Each track unit of a 1,200 kg robot swings ±20° on a fixed 60 mm axle. Design the hollow hub that joins the unit's two side plates and houses its bushes.

Measure from the middle of the belt, along the axle:
- Side plates, 12 mm thick, from 78 to 90 on both sides, each with a 74.4 mm hole. The hub is fixed to the inner plate; the outer one must come off for belt changes.
- Two bronze bushes, 66 mm outside and 40 long, pressed in from the ends, with 4 mm flanges that rest on the end faces at ±90.
- The belt's guide horns pass overhead, 42 mm from the axle's centre, between 17 and 33 on each side.

With the robot standing on two diagonal units, one hub carries 5.9 kN. It works in mud and water, and the bushes need grease. 240 a year.

The hub is a turned tube in S355, which welds well to the inner plate. Its ends are stepped to 74 mm, so the shoulders at ±78 set the plates apart; the outer plate just slips on.

Between the shoulders it is 78 mm across. Under the horns two grooves, 26 wide, take it down to 72, which doubles the gap to the passing horns from 3 to 6 mm. The wall there is 5 mm. Each plate brings 2.95 kN about 14 mm outside its bush's middle, a moment of some 41 N m, which gives under 3 MPa.

The bush seats are 66 mm and 41 deep. They are only rough-bored at first and finished after welding, because weld heat would pull them out of line. Between them the bore narrows to 62, which leaves a chamber for grease. A 6 mm hole in the middle takes the nipple, and fresh grease pushes dirt out at both ends.

The model, in build123d:

```python
"""Pivot sleeve."""

from build123d import *

HORN_W = 25
FRAME_W = 78
FRAME_T = 12
FRAME_OUT = FRAME_W + FRAME_T
SLEEVE_D = 78
SLEEVE_SEAT_D = 74
BUSH_D = 66
SLEEVE_WAIST, BUSH_L = (72, 62), 40  # outside under the belt's horns, inside between the bushes
X = Vector(1, 0, 0)
Z = Vector(0, 0, 1)
ABOVE = (Align.CENTER, Align.CENTER, Align.MIN)


def put(at, z=Z, x=None):
    """A place with its z axis along z."""
    return Plane(at, x_dir=x, z_dir=z).location


def outline(points, plane=Plane.XY, radius=0):
    """A sketch of a polygon, with rounded corners if a radius is given."""
    with BuildSketch(plane) as sketch:
        with BuildLine():
            Polyline(*points, close=True)
        make_face()
        if radius:
            fillet(sketch.vertices(), radius)
    return sketch.sketch


def oblong(length, width, x=0, y=0):
    return [(x + a * length / 2, y + b * width / 2) for a, b in ((-1, -1), (1, -1), (1, 1), (-1, 1))]


def turned(outside, inside=(), edge=0.5):
    """A body of revolution about z. Each row is (diameter, from, to), or (diameter, from, to, diameter there) for a cone; square outer corners are chamfered."""
    run = lambda rows: [p for d, a, b, *cone in rows for p in ((d / 2, a), ((cone[0] if cone else d) / 2, b))]
    corners = run(outside) + (run(inside)[::-1] or [(0, outside[-1][2]), (0, outside[0][1])])
    corners = [Vector(p) for k, p in enumerate(corners) if p != corners[k - 1]]
    points = []
    for before, corner, after in zip(corners[-1:] + corners, corners, corners[1:] + corners[:1]):
        a, b = corner - before, after - corner
        if edge and corner.X and min(a.length, b.length) > 2.4 * edge and a.normalized().cross(b.normalized()).Z > 0.99:
            points += [corner - a.normalized() * edge, corner + b.normalized() * edge]
        else:
            points.append(corner)
    revolve(outline(points, Plane.XZ), Axis.Z)


def groove(root_d, low, width):
    revolve(outline(oblong(20, width, root_d / 2 + 10, low + width / 2), Plane.XZ), Axis.Z, mode=Mode.SUBTRACT)


def drill(places, way, d, depth):
    """Holes that start at the places and run along way."""
    with Locations(*[put(at, way) for at in places]):
        Cylinder(d / 2, depth, align=ABOVE, mode=Mode.SUBTRACT)


seat = FRAME_OUT - BUSH_L - 1
with BuildPart() as sleeve:
    turned([(SLEEVE_SEAT_D, -FRAME_OUT, -FRAME_W), (SLEEVE_D, -FRAME_W, FRAME_W), (SLEEVE_SEAT_D, FRAME_W, FRAME_OUT)],
           [(BUSH_D, -FRAME_OUT, -seat), (SLEEVE_WAIST[1], -seat, seat), (BUSH_D, seat, FRAME_OUT)])
    for w in (-HORN_W, HORN_W):
        groove(SLEEVE_WAIST[0], w - 13, 26)
    drill([(-SLEEVE_D / 2, 0, 0)], X, 6, 10)  # grease goes in between the bushes and drives the dirt out at both ends

result = sleeve.part
```
